This bearing carries the tail of a motor's armature in the nose of a drawn steel can. The can is screwed on over the armature, so its axis may lie up to a degree off the shaft's, and the bearing has to follow by itself.

Distances run along the shaft from its last shoulder toward the tail. The journal is 8.00 mm across and straight up to 14.4 mm. The can's seat is a cone of 33 degrees to the axis, with its apex at 24.0 mm, narrowing toward the tail. From the shoulder's side, six spring fingers press on a circle 13.3 mm across at 4.8 mm, with about 70 N in all. The can's pocket is 29 mm wide.

Speed is 3,645 rpm, both ways; a stall loads the bearing with up to 66 N across the shaft. It gets no oil in service. 50,000 a year.

To follow a shaft that leans, the outside has to be a ball resting in the cone. A 16 mm ball touches the cone on a circle 13.4 mm across, and the fingers meet it on nearly the same circle on the other side. Its centre then lies 9.3 mm from the shoulder. At 10 mm long, the bush sits wholly on the straight journal.

Oil-filled sintered bronze suits the speed and the lack of service. The bore is 8.03 mm, which leaves 0.03 mm of play. A stall presses with only 66 / (8 x 10) = 0.8 MPa.

A full ball cannot be pressed, as the two punches would meet in a feather edge. So its middle is a cylindrical band, 15.6 mm across and 5.1 mm long, which the die forms. Cone and fingers touch the ball outside that band, and it can lean by about 2 degrees before the band meets the cone.

The model, in build123d:

```python
"""Rear bush. Self-aligning sintered bush, with a cylindrical band round its middle for the die.
z runs along the bore; z = 0 is the ball's centre, 9.3 mm from the shaft's last shoulder."""

from build123d import *

RUNNING_PLAY = 0.03
TAIL_D = 8
BALL_D, BALL_LENGTH, BALL_BAND_D, BALL_BAND = 16, 10, 15.6, 5.1


def rounded(corners):
    """A polygon whose corners (x, y, radius) are rounded."""
    with BuildSketch() as outline:
        with BuildLine():
            Polyline([c[:2] for c in corners], close=True)
        make_face()
        for x, y, *radius in corners:
            if radius and radius[0]:
                fillet(outline.vertices().sort_by_distance((x, y, 0))[0], radius[0])
    face = outline.face()
    return face if face.normal_at().Z > 0 else -face


def turned(corners):
    """A solid of revolution about z, from the corners (r, z, radius) of its section."""
    with BuildPart() as solid:
        revolve(Plane.XZ * rounded(corners), Axis.Z)
    return solid.part


def sintered_sleeve(bore, d, length, edge=0.3, land=0.22):
    """A bush on z = 0 whose chamfers end in a land, so that its punches have no feather edge."""
    inner, outer = bore / 2, d / 2
    end = [(inner, edge), (inner + land, edge), (inner + land + edge, 0), (outer - land - edge, 0), (outer - land, edge), (outer, edge)]
    return turned(end + [(r, length - z) for r, z in reversed(end)])


bore = TAIL_D + RUNNING_PLAY

with BuildPart() as bush:
    Sphere(BALL_D / 2)
    Cylinder(BALL_BAND_D / 2, BALL_LENGTH, mode=Mode.INTERSECT)
    Cylinder(BALL_BAND_D / 2, BALL_BAND)
    with Locations((0, 0, -BALL_LENGTH / 2)):
        add(sintered_sleeve(bore, 2 * BALL_D, BALL_LENGTH), mode=Mode.INTERSECT)

result = bush.part
```
